An intermediate gear in a sewer crawler's hull needs a fixed journal. Positions count outward from the hull's centre plane.

The gear is 11 wide, from 32 to 43, with a sintered bush of 10 bore from 32.5 to 42.5. It sits midway between two equal gears, pitch diameter 63 each, and turns at 35 rpm. At worst it passes on 24 N m, so both meshes push it the same way, with 762 N each.

The hull's aluminium side wall runs from 44 to 55 and has a 12 mm hole with a 0.7 chamfer outside. Beyond the wall is water, up to 10 m deep; inside are grease and dry gas at 1 bar. Nothing may leak through.

A motor's casing reaches out to 26, and a wheel begins at 70. The gear must come off inward for repairs. Make 480 a year.

The load is 1,524 N at the gear's middle, 5.8 mm from the pin's shoulder. That bends the 10 mm journal with 8.8 N m over 97 mm³, or 91 MPa, which 303 stainless steel bears. It also resists the water at its outer end and turns easily from bar. The bush sees about 15 MPa at very low speed.

The pin is 12.04 across where it sits in the wall, a press fit. An 18 mm head, 2 thick, stops it against the outside, so its depth needs no measuring. Between 50 and 52 a groove of 9.6 diameter takes a 1.5 mm O-ring, squeezed by a fifth in the 12 mm hole; the press fit alone is not trusted to seal.

The larger diameter begins at 43.3, 0.3 mm beyond the gear. A circlip groove at the inner end holds the gear, and lets it off inward. Where the motor's casing faces the pin, only 3.5 mm is free between them, so the motor is lifted out before the 11 mm wide gear. The pin ends at 29.5, clear of the motor.

The part in FreeCAD (millimetres):

```python
"""Idler pin. Along z, with z = 0 on the hull's middle plane; pressed into the hull's wall, over an O-ring."""

import FreeCAD as App
import Part
from FreeCAD import Vector

HULL_X = 55
END_AXLE_IN = 29.5
GEAR_X = 32
GEAR_W = 11
IDLER_BUSH = (10, 14, 10)
IDLER_SEAL_X = 51


def profile(*points):
    """A half section (radius, z) to be revolved about Z."""
    corners = [Vector(r, 0, z) for r, z in points]
    return Part.Face(Part.makePolygon(corners + corners[:1]))


journal, press, shoulder = IDLER_BUSH[0] / 2 - 0.02, 6.02, GEAR_X + GEAR_W + 0.3
half = profile((0, END_AXLE_IN), (journal - 0.4, END_AXLE_IN), (journal, END_AXLE_IN + 0.4), (journal, GEAR_X - 1.4), (4.8, GEAR_X - 1.4), (4.8, GEAR_X - 0.1),
               (journal, GEAR_X - 0.1), (journal, shoulder), (press - 0.3, shoulder), (press, shoulder + 0.7), (press, IDLER_SEAL_X - 1), (4.8, IDLER_SEAL_X - 1),
               (4.8, IDLER_SEAL_X + 1), (press, IDLER_SEAL_X + 1), (press, HULL_X), (9, HULL_X), (9, HULL_X + 1.5), (8.5, HULL_X + 2), (0, HULL_X + 2))
pin = half.revolve(Vector(0, 0, 0), Vector(0, 0, 1), 360)

result = pin
Part.show(result)
```
